Grip on classroom floors and tabletops is the job here, for a light car that steers by scrubbing its wheels sideways. The part fits a rigid rim 26 mm wide, with a 49 mm seat between two flanges 52 mm across and 1.2 mm thick. The axle runs 32.5 mm above the floor, and a deck passes 34.5 mm above the axle. Each wheel carries 2.9 N and passes 0.075 N m before it slips. It must go on by hand and stay on without glue. The kits use 8,000 a year.

Axle height sets the diameter at 65 mm, which leaves 2 mm under the deck. I press the tyre in natural rubber, for its grip and because it stretches enough to strip off a core and pass over the rim's flanges.

At 2.9 N a solid ring would hardly give and would only add weight. The tyre is therefore hollow and open toward the rim, with walls of 2.7 mm that narrow to 1.3 mm at the seat, where the flanges take the rest. It needs no air.

Two beads hold it. They are moulded at 48 mm and stretch 2% on the 49 mm seat, with the flanges on either side. This squeeze also carries the drive torque; whether it holds the full 0.075 N m without creeping is to be tested.

The tread has 26 pitches of slanted grooves, 0.8 mm deep, so 1.9 mm of wall remains under them. The grooves mirror each other about the middle. The shoulders are rounded by 4.5 mm, so the edge does not dig in when the wheel is dragged sideways.

The part in FreeCAD (millimetres):

```python
"""Tyre. The axle is the z axis, and the tyre runs from z = 0 to z = -26."""

import FreeCAD as App
import Part
from FreeCAD import Vector

SIDES = (1, -1)
TYRE_D, TYRE_W = 65, 26
RIM_D = 52
SEAT_D = 49
RIM_FLANGE = 1.2
TYRE_WALL, TYRE_SHOULDER = 2.7, 4.5
BEAD_D = SEAT_D - 1  # as moulded: stretched 2% on the seat, the beads carry the torque
TREAD_PITCHES, TREAD_DEPTH, TREAD_SLANT = 26, 0.8, 30
TREAD_ROWS = [(3.8, 5.6, 1.6, 0), (10.2, 6, 1.8, 0.5)]  # off the middle, length, width, stagger in pitches
FLANGE_ROOT = RIM_FLANGE + 0.2
ORIGIN, X, Z = Vector(0, 0, 0), Vector(1, 0, 0), Vector(0, 0, 1)


def tyre_hollow():
    hollow = Part.makeCylinder(TYRE_D / 2 - TYRE_WALL, TYRE_W - 2 * TYRE_WALL, Vector(0, 0, TYRE_WALL - TYRE_W))
    rims = [e for e in hollow.Edges if isinstance(e.Curve, Part.Circle)]
    return hollow.makeFillet(TYRE_SHOULDER - 2, rims)


def slot(long, wide, depth):
    """A slot along z, centred on the origin and cut from x = 0 to x = depth."""
    r, h = wide / 2, (long - wide) / 2
    a, b, c, d = Vector(0, -r, -h), Vector(0, -r, h), Vector(0, r, h), Vector(0, r, -h)
    outline = Part.Wire([
        Part.LineSegment(a, b).toShape(),
        Part.Arc(b, Vector(0, 0, h + r), c).toShape(),
        Part.LineSegment(c, d).toShape(),
        Part.Arc(d, Vector(0, 0, -h - r), a).toShape(),
    ])
    return Part.Face(outline).extrude(Vector(depth, 0, 0))


grooves = []  # one pitch of chevrons
for off, long, wide, stagger in TREAD_ROWS:
    for s in SIDES:
        groove = slot(long, wide, 2 * TREAD_DEPTH)
        groove.rotate(ORIGIN, X, s * TREAD_SLANT)
        groove.translate(Vector(TYRE_D / 2 - TREAD_DEPTH, 0, s * off - TYRE_W / 2))
        groove.rotate(ORIGIN, Z, 360 / TREAD_PITCHES * stagger)
        grooves.append(groove)

points = [(BEAD_D / 2, -FLANGE_ROOT), (BEAD_D / 2, FLANGE_ROOT - TYRE_W), (RIM_D / 2, RIM_FLANGE - TYRE_W), (RIM_D / 2 + 0.5, -TYRE_W), (TYRE_D / 2, -TYRE_W),
          (TYRE_D / 2, 0), (RIM_D / 2 + 0.5, 0), (RIM_D / 2, -RIM_FLANGE)]
section = Part.Face(Part.makePolygon([Vector(x, 0, z) for x, z in points + points[:1]]))
tyre = section.revolve(ORIGIN, Z, 360)
shoulders = [e for e in tyre.Edges if isinstance(e.Curve, Part.Circle) and abs(e.Curve.Radius - TYRE_D / 2) < 0.01]
tyre = tyre.makeFillet(TYRE_SHOULDER, shoulders)
tyre = tyre.cut(Part.makeTorus(TYRE_D / 2, 0.45, Vector(0, 0, -TYRE_W / 2)))  # centre groove
tyre = tyre.cut(tyre_hollow())
tyre = tyre.cut([g.rotated(ORIGIN, Z, 360 / TREAD_PITCHES * i) for i in range(TREAD_PITCHES) for g in grooves])

result = tyre
Part.show(result)
```
